A heavy turntable may turn 180° either way and must then be stopped. A swinging pawl on the turntable runs against a fixed stop on the iron base. Design that fixed stop. Heights are from the base's milled pad, radii from the turning axis.

- The pad is flat from radius 190 to 310 mm and at least 140 mm to each side of the stop.
- The pawl is 15 mm thick, passes at a height of 31 to 46 mm and reaches radius 294 mm.
- Its holder sweeps everything inside radius 242 mm. Other parts pass 84 mm above the pad.
- The drive's peak gives 19 kN sideways, from either direction.
- A 6 mm rubber sleeve will be bonded round the struck length. Over it the stop may be 40 mm wide in the direction of travel.
- A runaway may bend the stop, which must then be easy to replace.
- 1,500 a year.

The load is a sideways blow about 39 mm above the pad, so this is a short cantilever on a wide foot. I mill it in one piece from 42CrMo4, because a welded root would sit where the bending is highest.

The stem is 16 mm thick in the direction of travel and 40 mm deep. At the top of the 16 mm foot, 19 kN with a lever of 22.6 mm gives 252 MPa, well below the yield of tempered stock. A radius of 9 mm eases the root and lets a 16 mm cutter through. With its rubber the stem is 28 mm wide, inside the 40 allowed.

The foot is 90 mm long in the direction of the blow. Two M12 screws stand 60 mm apart; tipping over the far edge pulls one with about 10 kN. They are reached from above, so a bent post comes off quickly. The top ends at 81 mm, 3 mm under the passing parts. The post is blackened.

The part in build123d (millimetres):

```python
"""J1 stop post. The origin lies on the pad, 288 mm from the turning axis, and +x points to that axis."""

import math
from typing import NamedTuple
from build123d import *

UNIT = {"X": Vector(1, 0, 0), "Y": Vector(0, 1, 0), "Z": Vector(0, 0, 1)}
METRIC = {3: (0.5, 5.5, 2.5, 3.4, 6.5), 4: (0.7, 7, 3, 4.5, 8), 5: (0.8, 8.5, 4, 5.5, 9.5), 6: (1, 10, 5, 6.6, 11),
          8: (1.25, 13, 6, 9, 14), 10: (1.5, 16, 8, 11, 17), 12: (1.75, 18, 10, 13.5, 20), 16: (2, 24, 14, 17.5, 26)}
TAP_DRILL = {3: 2.5, 4: 3.3, 5: 4.2, 6: 5, 8: 6.8, 10: 8.5, 12: 10.2, 16: 14}
COUNTERSINK = 2.24  # ISO 10642: the head, in diameters


def grid(us, vs):
    return [(u, v) for u in us for v in vs]


def winding(points):
    """1 for an outline that runs anticlockwise, else -1."""
    return 1 if sum(a[0] * b[1] - a[1] * b[0] for a, b in zip(points, points[1:] + points[:1])) > 0 else -1


def spot(axis, level, p=(0, 0)):
    return Vector({"X": (level, p[0], p[1]), "Y": (p[0], level, p[1]), "Z": (p[0], p[1], level)}[axis])


def toward(way, level=0, p=(0, 0), turn=0):
    """A place whose z points that way."""
    axis = way[1]
    plane = Plane(spot(axis, level, p), x_dir=UNIT["Y" if axis == "X" else "X"], z_dir=UNIT[axis] * int(way[0] + "1"))
    return plane.location * Rot(0, 0, turn)


def point(frame, *p):
    return (frame * Pos(*p)).position


def heading(frame, *v):
    return point(frame, *v) - frame.position


class Cut(NamedTuple):
    """A machined feature along an axis, from its mouth to its floor."""
    kind: str  # face (points are its outline), back (of a flange), spot (a spot face behind its hole), bore, seat (H7, with a lead-in), drill, sink (a countersunk hole), ream or tap
    name: str
    axis: str
    mouth: float
    floor: float
    points: list
    d: float = 0
    cored: float = 0  # the diameter that is open before the cut; of a countersink, its mouth
    frame: Location = Location()

    @property
    def side(self):
        return 1 if self.mouth > self.floor else -1


class Bolts(NamedTuple):
    """A set of ISO 4762 screws: the heads bear at seat, the thread starts at joint."""
    name: str
    size: int
    length: int
    axis: str
    seat: float
    joint: float
    points: list
    sink: float = 0  # depth of the counterbore or spot face
    frame: Location = Location()
    lock: bool = False  # set with thread lock
    flush: bool = False  # countersunk, ISO 10642: the heads end at seat

    @property
    def side(self):
        return 1 if self.seat > self.joint else -1

    def tapped(self):
        floor = self.seat - self.side * (self.length + 1.6 * METRIC[self.size][0])
        return [Cut("tap", self.name, self.axis, self.joint, floor, self.points, self.size, frame=self.frame)]

    def cleared(self):
        *_, hole, counterbore = METRIC[self.size]
        if self.flush:
            return [Cut("sink", self.name, self.axis, self.seat, self.joint, self.points, hole, COUNTERSINK * self.size, self.frame)]
        sunk = Cut("bore", self.name, self.axis, self.seat + self.side * self.sink, self.seat, self.points, counterbore, frame=self.frame)
        return [sunk] * bool(self.sink) + [Cut("drill", self.name, self.axis, self.seat, self.joint - self.side * 0.5, self.points, hole, frame=self.frame)]

    def places(self):
        return [self.frame * toward("+-"[self.side < 0] + self.axis, self.seat, p) for p in self.points]

    def of(self, place):
        """The same screws as a piece sees them whose z axis runs along them."""
        seats, joints = ([point(place.inverse() * self.frame, spot(self.axis, level, p)) for p in self.points] for level in (self.seat, self.joint))
        return self._replace(axis="Z", seat=round(seats[0].Z, 4), joint=round(joints[0].Z, 4), points=[(p.X, p.Y) for p in seats], frame=Location())


LEAD_IN = 0.6
BOX_TOP = 182
POST_X, POST_LENGTH, POST_FOOT, POST_HALF = -288, 40, 16, 8
POST = [(-45, 0), (45, 0), (45, POST_FOOT), (POST_HALF, POST_FOOT, 9), (POST_HALF, 81, 3), (-POST_HALF, 81, 3), (-POST_HALF, POST_FOOT, 9), (-45, POST_FOOT)]
POST_BOLTS = Bolts("J1 stop bolt", 12, 30, "Z", BOX_TOP + POST_FOOT, BOX_TOP, grid([POST_X], (-30, 30)), lock=True)


def across(axis, level):
    return {"X": Plane.YZ, "Y": Plane.XZ, "Z": Plane.XY}[axis].offset(-level if axis == "Y" else level)


def corners(sketch, points, size):
    return [v for v in sketch.vertices() if any(p[2:] == (size,) and math.dist(p[:2], (v.X, v.Y)) < 1e-4 for p in points)]


def outline(points, plane=Plane.XY):
    with BuildSketch(plane) as sketch:
        Polygon(*[p[:2] for p in points[::winding(points)]], align=None)
        for radius in sorted({p[2] for p in points if len(p) > 2 and p[2]}):
            fillet(corners(sketch, points, radius), radius)
    return sketch.sketch


def circles(points, diameter, plane):
    with BuildSketch(plane) as sketch:
        with Locations(*[p[:2] for p in points]):
            Circle(diameter / 2)
    return sketch.sketch


def prism(axis, points, a, b, mode=Mode.ADD, frame=Location()):
    return extrude(frame * outline(points, across(axis, min(a, b))), amount=abs(b - a), dir=heading(frame, UNIT[axis]), mode=mode)


def rounds(axis, points, diameter, a, b, mode=Mode.ADD, frame=Location()):
    return extrude(frame * circles(points, diameter, across(axis, min(a, b))), amount=abs(b - a), dir=heading(frame, UNIT[axis]), mode=mode)


def turned(profile, axis="Z", at=(0, 0), mode=Mode.ADD, frame=Location()):
    points = [(p[0] / 2, *p[1:]) for p in profile]
    with BuildSketch(Plane.XZ) as sketch:
        Polygon(*[p[:2] for p in points], align=None)
        for size in sorted({p[2] for p in points if len(p) > 2}):
            chamfer(corners(sketch, points, size), size)
    place = frame * toward("+" + axis, 0, at, 7)
    return revolve(place * sketch.sketch, Axis(place.position, heading(place, 0, 0, 1)), mode=mode)


def ring(bore, diameter, a, b, edge=None):
    return [(d, z, *[edge] * bool(edge and d)) for d, z in ((bore, a), (diameter, a), (diameter, b), (bore, b))]


def swept(cut):
    """What the tools of a cut take away."""
    aside = dict(mode=Mode.PRIVATE, frame=cut.frame)
    if cut.kind == "face":
        return [prism(cut.axis, cut.points, cut.floor, cut.mouth, **aside)]
    if cut.kind == "back":
        return [turned(ring(cut.cored, cut.d, cut.floor, cut.mouth), cut.axis, at, **aside) for at in cut.points]
    if cut.kind == "seat":
        lip = cut.mouth + cut.side * 0.2
        profile = [(0, cut.floor), (cut.d, cut.floor), (cut.d, cut.mouth - cut.side * LEAD_IN), (cut.d + 2 * LEAD_IN + 0.4, lip), (0, lip)]
        return [turned(profile, cut.axis, at, **aside) for at in cut.points]
    if cut.kind == "sink":
        profile = [(0, cut.floor), (cut.d, cut.floor), (cut.d, cut.mouth - cut.side * (cut.cored - cut.d) / 2), (cut.cored, cut.mouth), (0, cut.mouth)]
        return [turned(profile, cut.axis, at, **aside) for at in cut.points]
    holes = [rounds(cut.axis, cut.points, cut.d, cut.floor, cut.mouth, **aside)]
    if cut.kind == "tap":
        holes.append(rounds(cut.axis, cut.points, TAP_DRILL[cut.d], cut.floor, cut.floor - cut.side * 2 * METRIC[cut.d][0], **aside))
    return holes


def machine(cuts):
    """Mills, bores, drills and taps the piece in hand."""
    for kinds in (("face", "back", "spot", "bore"), ("seat",), ("drill", "sink", "ream", "tap")):
        if chips := [solid for cut in cuts if cut.kind in kinds for shape in swept(cut) for solid in shape.solids()]:
            add(chips, mode=Mode.SUBTRACT)


class Block(NamedTuple):
    """An outline across an axis, from a to b, and what is drilled in it."""
    axis: str
    edge: list
    a: float
    b: float
    cuts: list


POST_PLACE = Pos(POST_X, 0, BOX_TOP)
POST_BLOCK = Block("X", POST, -POST_LENGTH / 2, POST_LENGTH / 2, POST_BOLTS.of(POST_PLACE).cleared())
sizes = POST_BLOCK

with BuildPart() as part:
    prism(*sizes[:4])
    machine(sizes.cuts)

result = part.part
```
